- Returns a switch handle to OFF and holds it there.
- Datum: the handle's axis x, pointing into the handle from its open end face at x = 0. Angles run from +y towards +z.
- Room in the handle: a ring between 4.2 and 9.4 mm diameter, 4.9 mm deep.
- Fixed end: a case rib at y = -8.7 to -6.5 mm, its top at z = -2.85 mm, reached just outside the face at x = -0.6 mm.
- Moving end, at OFF: a slot in the ring's outer wall for a leg that points towards 225°. The slot lies 1.8 to 2.85 mm to the side of the axis, reaches 4.9 mm out along the leg and is 4.7 mm deep.
- Motion: fitted with 70° of wind-up at OFF, and 88° more at ON, towards larger angles.
- Torque: at least 5 N mm at OFF. At most 16 N mm at ON, to stay well below the torque that holds the switch there.
- 10,000 operations, -25 to +60 °C.
- 1,000,000 a year.

A torsion spring fits the ring-shaped room and works directly between rib and handle. It is wound from 0.5 mm spring steel wire. Fitted at OFF, as the program draws it, it has 7.6 turns on a mean radius of 2.6 mm. Free, its last leg stands 70° further back and points towards 155°, so it must be made with 7.43 turns on a mean radius of 2.67 mm. Made as drawn, it would give no torque at OFF.

The rate is E·d⁴/(10.2·D·n) = 206,000 × 0.0625/(10.2 × 5.2 × 7.6) = 32 N mm a turn. That gives 6.2 N mm at 70° and 14 N mm at 158°, both inside the limits. The bending stress at ON is 32 × 14/(π × 0.125) = 1,140 MPa.

The coil's inside diameter is 4.7 mm at OFF. It shrinks to about 4.5 mm at ON and stays clear of the 4.2 mm hub. A pitch of 0.6 mm leaves 0.1 mm between turns, so they don't rub as the spring winds up.

The 9 mm first leg lies across the rib, and the 4.7 mm last leg drops into the handle's slot.

CAD program (build123d, mm):

```python
"""Handle spring, as fitted at OFF.

Here z is the brief's x, with z = 0 at x = -0.6 mm; x is the brief's -z, and y is the same.
"""

from build123d import *

HANDLE_SPRING = (0.5, 2.6, 0.6, 2745, 9, 4.7)


def discs(diameter, *centres, mode=Mode.ADD):
    with Locations(*centres or [(0, 0)]):
        Circle(diameter / 2, mode=mode)


def wound_wire(wire, radius, pitch, wound, first_leg, last_leg):
    """Right-handed winding about z with two tangent legs."""
    with BuildPart() as winding:
        with BuildSketch(Plane.XZ, mode=Mode.PRIVATE) as section:
            discs(wire, (radius, 0))
        extrude(section.sketch, first_leg)
        for start in range(0, wound, 180):
            with BuildLine(mode=Mode.PRIVATE) as half_turn:
                Helix(pitch, pitch * min(180, wound - start) / 360, radius)
            add(Pos(Z=pitch * start / 360) * Rot(Z=start) * sweep(section.sketch, half_turn.wire(), is_frenet=True, mode=Mode.PRIVATE))
        extrude(Pos(Z=pitch * wound / 360) * Rot(Z=wound) * section.sketch, -last_leg)
    return winding.part


result = wound_wire(*HANDLE_SPRING)
```
